- Lower body of a palm-sized, six-legged running toy; it carries the drive, legs and battery. 100,000 a year.
- Datum: x sideways and y aft from the middle of the crank shaft, z from the floor.
- Crank journals: 4.0 mm, at y 0, z 20.5, crossing |x| 3.9 to 5.1. A hand pinch presses either one down with up to 60 N.
- Gear pins, 1.0 mm, along x: at y −6.4, z 20.5 and y −3.74, z 15.29. The gear on the lower pin is 9.4 mm across and reaches down to z 10.6.
- Motor: 7 mm can along y, from y 5 to 21, z 15.29.
- Upright hip pegs, 2.2 mm, down to z 13.7: at x ±12, y ±13.5 (hubs start at z 18.0) and x ±13.4, y 0 (z 17.15).
- Legs leave both flanks between y ±16, above z 17.
- Two links slide ±1.25 mm along y, at |x| 5.25 to 9.65, and reach to y ±16 at mid-stroke. Their undersides are at z 14.6 up to 5.2 mm from their middle, and at z 18.2 from 8.3 mm outward.
- Battery, 18 × 5 × 10 mm on edge at y −21.6, swells 1 mm.
- A cover closes it at z 20.5; the drive and legs go in before that.
- A belly closes it from below at z 13.4, with four 1.7 × 5 mm screws at x ±5.3, y −11.6 and x ±7.3, y 17.5, and two 1.6 mm pegs at x ±7.4, y 7.

The drive and legs have to go in before the cover, so I end the chassis at z 20.5, the height of the crank axis, and leave every seat open upward. It can then be moulded in PC without slides, parting at the underside of a 1.1 mm deck.

The journals lie in half-round 4.1 mm seats in two walls 1.2 mm thick. 60 N on 4.0 × 1.2 mm is 12.5 MPa, which the wall bears. The crown gear's pin drops down a tapered slot. The motor lies in a cradle and slides forward 2 mm to its place.

The hip holes are 2.4 mm and run right down through the deck, so each leg stands upright while the others are fitted. Four pillars with 3.4 mm spigots locate the cover and take its screws. They also guide the links. Two bulkheads 6 mm apart hold the 5 mm battery with its room to swell. The flanks are cut down to z 16.4 for the legs.

CAD program (CadQuery, mm):

```python
"""Chassis."""

import math
import cadquery as cq

DRAFT = 1.0  # degrees
SIDES = (1, -1)  # left, right
HIP_Z = 20.5  # leg arms, crank shaft, and the split between chassis and gear cover
CORNER_X, CORNER_Y = 12.0, 13.5  # upright axes of the front and rear legs
MIDDLE_X = 13.4  # upright axis of each middle leg
PLAY = 0.2  # on the diameter of a moulded bearing
FINE_PLAY = 0.1  # where play would spoil a mesh or shorten the stroke
END_PLAY = 0.15  # at each end
LEAD_IN = 0.3
SCREW_L = 5.0
SCREW_PILOT = 1.35
SCREW_BOSS = 3.6
PEG, SOCKET_D = 2.2, 4.6
CORNER_HUB_H = 2.5
YOKE = (1.3, 2.9, 3.35)  # half sizes of the middle legs' hubs
WALL = 1.2
DECK_Z = (13.4, 14.5)
BODY = [(9.7, -28.5), (11.7, -26.7), (14.6, -16.4), (15.7, -7.0), (15.7, 4.0), (14.3, 16.4), (12.5, 22.6), (10.8, 25.7)]
FLANGE = [(9.8, -28.6), (12.0, -26.8), (14.9, -16.4), (16.0, -7.0), (16.0, 4.0), (14.6, 16.5), (12.8, 22.8), (11.0, 25.9)]
PRONG = [(9.4, -27.0), (9.2, -29.2), (8.5, -31.2), (7.0, -33.1), (7.2, -33.6), (7.9, -33.8), (9.7, -32.0), (10.9, -29.4), (11.5, -26.0)]
PRONG_Z = (12.7, 14.0)
SILL_Z, SILL_ROUND, OPENING_Y = 16.4, 1.5, 16.2  # the flanks are open above the sill, over this half length
PILLAR_X, PILLAR_Y, PILLAR_D = 12.3, 6.9, 4.9
PILLARS = [(side * PILLAR_X, end * PILLAR_Y) for side in SIDES for end in SIDES]
SPIGOT_D, SPIGOT_TOP = 3.4, HIP_Z + 0.8  # on each pillar, round its screw
HIPS = [(side * x, y, half) for side in SIDES for x, y, half in ((CORNER_X, -CORNER_Y, CORNER_HUB_H), (MIDDLE_X, 0, YOKE[2]), (CORNER_X, CORNER_Y, CORNER_HUB_H))]
BELLY_SCREWS = [(side * x, y) for x, y in ((5.3, -11.6), (7.3, 17.5)) for side in SIDES]
BELLY_BOSS_TOP = 17.4  # under the links' ends, even when they rock in their play
BELLY_PEGS, BELLY_PEG_D = [(side * 7.4, 7.0) for side in SIDES], 1.6
MODULE, OUTPUT_MODULE = 0.3, 0.4  # the last stage takes the shocks of the kicks
PINION_TEETH = 9
SECOND_TEETH = 30
OUTPUT_TEETH = 23
SECOND_Y = -OUTPUT_MODULE * (PINION_TEETH + OUTPUT_TEETH) / 2
CROWN_DROP = 63.0  # degrees below the second gear
CROWN_Y = SECOND_Y + MODULE * (PINION_TEETH + SECOND_TEETH) / 2 * math.cos(math.radians(CROWN_DROP))
MOTOR_Z = HIP_Z - MODULE * (PINION_TEETH + SECOND_TEETH) / 2 * math.sin(math.radians(CROWN_DROP))
GEARBOX_X, GEARBOX_Y = 3.9, (-8.7, 3.7)
PIN_D = 1.0
HUB_D = 4.0
CRANK_X = GEARBOX_X + WALL + END_PLAY
MOTOR_D = 7.0
MOTOR_L = 16.0
MOTOR_Y = 5.0
MOTOR_SLIDE = 2.0
CELL = (15.0, 5.0, 10.0)
CELL_Y = -21.6
CELL_SWELL = 1.0


def mirrored(half):
    """A closed outline from its left half."""
    return [*half, *((-x, y) for x, y in reversed(half) if x)]


def outline(points, radius=0.0):
    """A wire on the floor through the corners, which may be rounded."""
    wire = cq.Wire.makePolygon([cq.Vector(x, y, 0) for x, y in points], close=True)
    return wire.fillet2D(radius, wire.Vertices()) if radius else wire


def rectangle(x0, x1, y0, y1):
    (x0, x1), (y0, y1) = sorted((x0, x1)), sorted((y0, y1))
    return outline([(x0, y0), (x1, y0), (x1, y1), (x0, y1)])


def drafted(wire, z0, z1, draft=DRAFT):
    """A prism on the outline at z0 that narrows toward z1."""
    prism = cq.Workplane("XY").add(wire).toPending().extrude(abs(z1 - z0), taper=draft)
    if z1 < z0:
        prism = prism.mirror("XY")
    return prism.translate((0, 0, z0))


def turned(profile, at=(0, 0)):
    """An upright solid of revolution from (radius, z) corners; it is closed along its axis."""
    return (
        cq.Workplane("XZ")
        .polyline([(0, profile[0][1]), *profile, (0, profile[-1][1])])
        .close()
        .revolve(360, (0, 0), (0, 1))
        .translate((*at, 0))
    )


def post(at, d, z0, z1, draft=DRAFT):
    """A round boss or hole of diameter d at z0 that narrows toward z1."""
    return turned([(d / 2, z0), (d / 2 - abs(z1 - z0) * math.tan(math.radians(draft)), z1)], at)


def across(points, plane="YZ", reach=50.0):
    """A profile drawn right through the bug."""
    return cq.Workplane(plane).workplane(offset=-reach).polyline(points).close().extrude(2 * reach)


def cross_rod(d, y, z):
    """A rod across the gearbox."""
    return cq.Workplane("YZ", origin=(-CRANK_X, y, z)).circle(d / 2).extrude(2 * CRANK_X)


def bore(at, d, mouth, floor, lead_in=LEAD_IN, draft=0.0):
    """An upright hole with a lead-in at its mouth."""
    way, closing = math.copysign(1, floor - mouth), abs(floor - mouth) * math.tan(math.radians(draft))
    return turned([(d / 2 + lead_in, mouth), (d / 2, mouth + way * lead_in), (d / 2 - closing, floor)], at)


def peg(at, d, root, tip):
    """An upright peg with a lead-in at its tip."""
    way = math.copysign(1, tip - root)
    return turned([(d / 2, root), (d / 2, tip - way * LEAD_IN), (d / 2 - LEAD_IN, tip)], at)


bottom, top = DECK_Z
body = outline(mirrored(BODY), 1.5)
bed_end = MOTOR_Y + MOTOR_L

# Wall, open along the flanks for the legs
flanks = across(mirrored([(OPENING_Y, SILL_Z), (OPENING_Y + 0.4, 2 * HIP_Z - SILL_Z)])).edges("|X").fillet(SILL_ROUND)
chassis = (
    drafted(body, top, HIP_Z)
    .cut(drafted(body.offset2D(-WALL - 0.1)[0], HIP_Z, top))
    .cut(flanks)
)

# Deck and prongs
chassis = chassis.union(drafted(outline(mirrored(FLANGE), 1.5), bottom, top))
for z in PRONG_Z:
    prong = drafted(outline(PRONG), bottom, z)
    chassis = chassis.union(prong).union(prong.mirror("YZ"))

# Motor bed, with a stop in front; the motor slides in from behind
bed = MOTOR_D / 2 + WALL
keel = drafted(rectangle(-4.4, 4.4, GEARBOX_Y[1], bed_end), bottom, MOTOR_Z - bed, 5).intersect(
    across(mirrored([(2.0, MOTOR_Z - bed), (5.3, bottom)]), "XZ")
)
# The can lies on its floor
can = (
    cq.Workplane("XZ", origin=(0, MOTOR_Y - 0.05, MOTOR_Z + PLAY / 4))
    .circle((MOTOR_D + PLAY / 2) / 2)
    .extrude(-(MOTOR_L + 0.1))
)
chassis = (
    chassis.union(drafted(rectangle(-bed, bed, GEARBOX_Y[1], bed_end), top, MOTOR_Z))
    .union(keel)
    .cut(can)
    .cut(drafted(rectangle(-3.4, 3.4, bed_end - 0.02, bed_end + MOTOR_SLIDE + 0.1), top, bottom))
    .cut(drafted(rectangle(-2.6, 2.6, GEARBOX_Y[1] - 1, MOTOR_Y + 1), MOTOR_Z + 1, MOTOR_Z - 1.85, 10))
)

# Gearbox walls with their seats, and the opening under the gears
half = GEARBOX_X + WALL + 0.06
for side in SIDES:
    chassis = chassis.union(
        drafted(rectangle(side * (GEARBOX_X - 0.06), side * half, GEARBOX_Y[0], GEARBOX_Y[1] + 0.6), top, HIP_Z, DRAFT / 2)
    )
ramp = [(SECOND_Y - 0.24, HIP_Z - 0.44), (SECOND_Y, HIP_Z + 0.1), (SECOND_Y - 1.3, HIP_Z + 0.1)]  # the second gear slides down it into mesh
# The tapered way down to the crown gear's pin; a finger of the cover fills it
crown_slot = mirrored([(PIN_D / 2 + gap, z) for gap, z in ((0, MOTOR_Z), (0.01, MOTOR_Z + 0.2), (0.25, MOTOR_Z + 0.5), (0.45, HIP_Z + 0.1))])
chassis = (
    chassis.cut(cross_rod(HUB_D + FINE_PLAY, 0, HIP_Z))
    .cut(cross_rod(PIN_D, SECOND_Y, HIP_Z))
    .cut(across(ramp, reach=CRANK_X))
    .cut(across([(CROWN_Y + y, z) for y, z in crown_slot], reach=CRANK_X))
    .cut(cross_rod(PIN_D, CROWN_Y, MOTOR_Z))
    .cut(drafted(rectangle(-GEARBOX_X + 0.06, GEARBOX_X - 0.06, *GEARBOX_Y), top, bottom))
)

# Leg sockets
for x, y, hub in HIPS:
    chassis = chassis.union(post((x, y), SOCKET_D + 0.1, top, HIP_Z - hub - END_PLAY))
    chassis = chassis.cut(bore((x, y), PEG + PLAY, HIP_Z - hub - END_PLAY, bottom, draft=DRAFT / 2))

# Pillars under the cover, which also guide the links
for at in PILLARS:
    chassis = (
        chassis.union(post(at, PILLAR_D, top, HIP_Z))
        .union(peg(at, SPIGOT_D, HIP_Z, SPIGOT_TOP))
        .cut(bore(at, SCREW_PILOT, SPIGOT_TOP, top, draft=DRAFT / 2))
    )

# Fastenings of the belly
for at in BELLY_SCREWS:
    chassis = chassis.union(post(at, SCREW_BOSS + 0.1, top, BELLY_BOSS_TOP))
    chassis = chassis.cut(bore(at, SCREW_PILOT, bottom, bottom + SCREW_L))
for at in BELLY_PEGS:
    chassis = chassis.cut(bore(at, BELLY_PEG_D + PLAY, bottom, top))

# Two bulkheads make the cell's pocket, and keep the links and the corner legs' inner levers away from the pouch
for end in SIDES:
    face = CELL_Y + end * (CELL[1] + CELL_SWELL) / 2
    bulkhead = drafted(rectangle(-30, 30, face, face + end * WALL), top, HIP_Z, DRAFT / 2)
    chassis = chassis.union(bulkhead.intersect(drafted(body.offset2D(-WALL / 2)[0], top, HIP_Z)))

result = chassis
```
